- 300 a year of a ring that closes the lower end of an oil-filled transformer bushing and passes spring force to its insulating shell.
- Through it: an aluminium conductor, 240 mm diameter, carrying 16 kA at 50 Hz. The ring slides on it by up to 0.8 mm as temperatures change. Two O-rings, 238 × 5 mm, seal there.
- Above: the shell's flat end, on a 1 mm cushion of 317–338 mm diameter. An O-ring, 304 × 7 mm, lies inside the cushion.
- The shell's bore varies from 283 to 301 mm. The ring centres it through a wound paper liner, at least 0.7 mm thick and 10 mm high, with 0.3 mm of play a side for growth when hot.
- Below: a flat gland ring, 241–345 mm diameter, pushing up with 71 kN, an estimated 76 kN when cold.
- Oil at 2 bar inside, tank oil at 90 °C outside.
- This end of the bushing passes a 360 mm opening.
- The bushing is stacked upside down, so the ring goes on with its shell side facing down.

This ring has to seal against a fixed shell and a sliding conductor at once. It surrounds 16 kA, so magnetic steel would heat up. Aluminium 6061-T6 avoids that and expands like the conductor, which preserves the 0.25 mm radial gap in the 240.5 mm bore. Every face is round, so it is turned.

- **Conductor seals.** Two grooves of 248 mm diameter, 6.7 mm wide, leave 4 mm for the 5 mm cord, a 20% squeeze.
- **Spigot.** It is 281 mm across, leaving 1 mm a side in the smallest shell: 0.7 mm for the liner and 0.3 mm for its play. Its 10 mm height also lengthens the bore to 29 mm, so the upper groove can reach past the seat.
- **Shell seal.** The groove is 4.5 mm deep. With the cushion that makes 5.5 mm for 7 mm cord, a 21% squeeze. Its 317 mm outer wall grips the 318 mm O-ring, which would otherwise drop out during stacking.
- **Rim.** At 345 mm it backs the whole cushion and clears the opening by 7.5 mm all round.

The model, in OpenSCAD:

```openscad
// Support ring.

$fn = 360;

EDGE = 1.5;  // chamfer of rims
END_GROOVE_R0 = 149.5;  // the outer wall grips its ring
END_GROOVE_R1 = 158.5;
END_GROOVE_DEPTH = 4.5;
SPIGOT_R = 140.5;  // leaves room for a liner in the smallest fired bore
SPIGOT_H = 10;
SUPPORT_R = 172.5;
SUPPORT_T = 19;
ROD_GROOVE_DEPTH = 4;
ROD_GROOVE_W = 6.7;
ROD_GROOVE_ZS = [4, 15];
BARREL_R = 120;
SUPPORT_BORE_R = BARREL_R + 0.25;
eps = 0.01;

// Section of a rim with both edges chamfered, from the bottom up.
function rim(r, z0, z1) =
    [[r - EDGE, z0], [r, z0 + EDGE], [r, z1 - EDGE], [r - EDGE, z1]];

// Section of a plain ring or groove.
module band(r0, r1, z0, z1) {
    translate([r0, z0]) square([r1 - r0, z1 - z0]);
}

// Section of the O-ring groove in a face at z that looks up.
module end_groove(z) {
    band(END_GROOVE_R0, END_GROOVE_R1, z - END_GROOVE_DEPTH, z + eps);
}

SUPPORT_OUTLINE = concat(
    rim(SUPPORT_R, 0, SUPPORT_T),
    [[SPIGOT_R, SUPPORT_T], [SPIGOT_R, SUPPORT_T + SPIGOT_H]]
);

module support_grooves() {
    end_groove(SUPPORT_T);
    for (z = ROD_GROOVE_ZS)
        band(BARREL_R, BARREL_R + ROD_GROOVE_DEPTH, z, z + ROD_GROOVE_W);
}

module ring() {
    rotate_extrude()
        difference() {
            polygon(concat(
                [[SUPPORT_BORE_R, 0]],
                SUPPORT_OUTLINE,
                [[SUPPORT_BORE_R, SUPPORT_T + SPIGOT_H]]
            ));
            support_grooves();
        }
}

ring();
```
